- Stands still between two coaxial knob shafts of a microscope stage, bearing both so that neither drags the other.
- Datum: the underside of the block it hangs from, z up. The block is 5 mm thick, tapped M8 x 0.75 through.
- Inner shaft: 4.97 mm journal from z 5 to −5, 4.47 mm journal below z −74.6, 4.2 mm between. It goes in from above.
- Outer tube: 7.5 mm bore, from z −3.5 to −78.5, under a 1 mm thrust washer. Set screws squeeze it at z −73.
- A disc tapped M7 x 0.5 seats at z −80.6. It is 4 mm thick, with its lowest 0.6 mm kept free.
- Worst load: a 20 N sideways knock at z −109.
- Greased, hand-turned; 800 a year.

Two steel shafts turn slowly against this piece, so free-cutting brass serves as both structure and bearing. It is turned from 12 mm hexagon bar. A 2.5 mm slice of the hexagon remains as the seat against the block and as the spanner grip.

Outside, two 7.47 mm journals, each 10 mm long, carry the tube near its ends. Between them the diameter drops to 7.2 mm. It drops again at the set screws, where the squeezed tube could bind.

Inside, the bore is 5 mm for the first 47 mm and then 4.5 mm, so the shaft's smaller lower journal passes freely to its seat.

The knock bends it most at the upper thread relief, 7 mm outside and 5 mm inside: 20 x 109 / 24.9 = 88 MPa. Brass bar yields at 170 MPa or more.

The part in CadQuery (millimetres):

```python
"""Support. Origin on the hexagon's seat; block and backing disc are screwed on with threadlocker."""

import math

import cadquery as cq

CEILING_Z = -10  # the block's top; like BLOCK_Z, Y_INSERT_TOP, TUBE_END and DISC_TOP, it counts from the stage's top face
WASHER_T, WAVE_H = 1, 0.6  # a wave washer is 1.08 high when free, and pushes with 25 N
BLOCK_H = 5
BLOCK_Z = CEILING_Z - BLOCK_H
SUPPORT_AF = 12
SUPPORT_HEX_H = 2.5
SUPPORT_THREAD = 8
SHAFT_BORE = 5
TUBE_BORE = 7.5
PLAY = 0.03
LOWER_BORE, BORE_STEP = 4.5, 47  # the shaft's lower journal passes freely through the upper bore
SUPPORT_WAIST = 7.2
JOURNAL_L = 10
GRUB_ROOM = 6
Y_INSERT_TOP = -77
Y_INSERT_L = 17
TUBE_END = -93.5
DISC_TOP = Y_INSERT_TOP - Y_INSERT_L - WASHER_T - WAVE_H
DISC_H = 4
DISC_THREAD = 7
DISC_ROOM_H = 0.6
GRUB_DROP = 11


def section(*points):
    """Half the section of a turned piece, from (diameter, z) corners."""
    return cq.Workplane("XZ").polyline([(d / 2, z) for d, z in points]).close()


SUPPORT_SHOULDER = DISC_TOP - BLOCK_Z
SUPPORT_END = SUPPORT_SHOULDER - DISC_H + DISC_ROOM_H
LOWER_JOURNAL = Y_INSERT_TOP - GRUB_DROP + GRUB_ROOM - BLOCK_Z  # it ends above the set screws, which squeeze the tube
SUPPORT_WAISTS = ((-SUPPORT_HEX_H - WASHER_T - JOURNAL_L, LOWER_JOURNAL + JOURNAL_L), (LOWER_JOURNAL, TUBE_END - BLOCK_Z - 1))
SUPPORT_RELIEF, DISC_RELIEF = (7, 1.3), (6.3, 1.1)  # diameter and width

journal, end = TUBE_BORE - PLAY, SUPPORT_END
waists = [corner for top, foot in SUPPORT_WAISTS for corner in ((journal, top), (SUPPORT_WAIST, top - 1), (SUPPORT_WAIST, foot + 1), (journal, foot))]
turned = section(
    (0, BLOCK_H), (SUPPORT_THREAD - 1, BLOCK_H), (SUPPORT_THREAD, BLOCK_H - 0.5), (SUPPORT_THREAD, SUPPORT_RELIEF[1]),
    SUPPORT_RELIEF, (SUPPORT_RELIEF[0], 0), (journal, 0), *waists,
    (journal, SUPPORT_SHOULDER), (DISC_RELIEF[0], SUPPORT_SHOULDER), (DISC_RELIEF[0], SUPPORT_SHOULDER - DISC_RELIEF[1]),
    (DISC_THREAD, SUPPORT_SHOULDER - DISC_RELIEF[1]), (DISC_THREAD, end + 0.3), (DISC_THREAD - 0.6, end), (0, end),
).revolve(360, (0, 0), (0, 1))
hexagon = cq.Workplane("XY").polygon(6, SUPPORT_AF / math.cos(math.pi / 6)).extrude(-SUPPORT_HEX_H)
support = (
    turned.union(hexagon)
    .faces(">Z").workplane(origin=(0, 0, BLOCK_H))
    .cboreHole(LOWER_BORE, SHAFT_BORE, BORE_STEP)
)

result = support
```
